- Two people carry an oil-filled battery by the ends of its lid, one handle each.
- Filled, the battery weighs 50 kg, so 245 N per handle.
- The lid is 12 mm stainless plate. The handle stands on its upper face, 127 mm from the middle, and runs parallel to the lid's end edge.
- Lid screws with 8.5 mm heads lie in a row 155 mm from the middle and need a key from above.
- Gloved, wet hands on a moving deck.
- Permanently in sea water; the joint may not pierce the lid, which holds oil.
- Four a year.

A plain bow of round bar has no edges to cut a wet glove. It is bent from 8 mm rod of 316 stainless, the lid's own steel, so it can be welded on without a hole through the lid.

The legs are 110 mm apart on centres and the grip's centre is 55 mm up. That leaves 102 by 51 mm inside, room for four gloved fingers. The corners are bent at 12 mm radius on the centre line, 1.5 times the rod.

Bare, the grip is too thin for its load: 25 kg on an 8 mm bar bites into the fingers, and a hand needs about 20 mm. So each handle comes with a loose rubber sleeve of 8 mm bore, 20 mm outside and 80 mm long, which fits the 86 mm of straight grip. It is slit along its top and pushed on from below for carrying; 45 mm stays free under it. It comes off before the dive, because 316 pits under a sleeve in sea water.

Even if the legs gave the grip no stiffness, 245 N × 110 mm / 4 = 6.7 N m on a section of 50 mm³ makes 134 MPa, below the 205 MPa at which 316 yields.

The rod's outer side lies 131 mm from the lid's middle, so almost 20 mm stays free beside the screw heads for a key, and almost 14 mm with the sleeve on.

The part in CadQuery (millimetres):

```python
"""Battery handle. The origin lies midway between its feet, on the lid's upper face and 127 mm from the lid's middle; z points up."""

import cadquery as cq

HANDLE_D = 8  # for carrying, a loose rubber sleeve makes the grip 20 mm thick; it comes off before the dive
HANDLE_W = 110
HANDLE_H = 55
HANDLE_R = 12

path = (
    cq.Workplane("XZ")
    .moveTo(-HANDLE_W / 2, 0)
    .lineTo(-HANDLE_W / 2, HANDLE_H - HANDLE_R)
    .tangentArcPoint((-HANDLE_W / 2 + HANDLE_R, HANDLE_H), relative=False)
    .lineTo(HANDLE_W / 2 - HANDLE_R, HANDLE_H)
    .tangentArcPoint((HANDLE_W / 2, HANDLE_H - HANDLE_R), relative=False)
    .lineTo(HANDLE_W / 2, 0)
)

rod = cq.Workplane("XY", origin=(-HANDLE_W / 2, 0, 0)).circle(HANDLE_D / 2).sweep(path)

result = rod
```
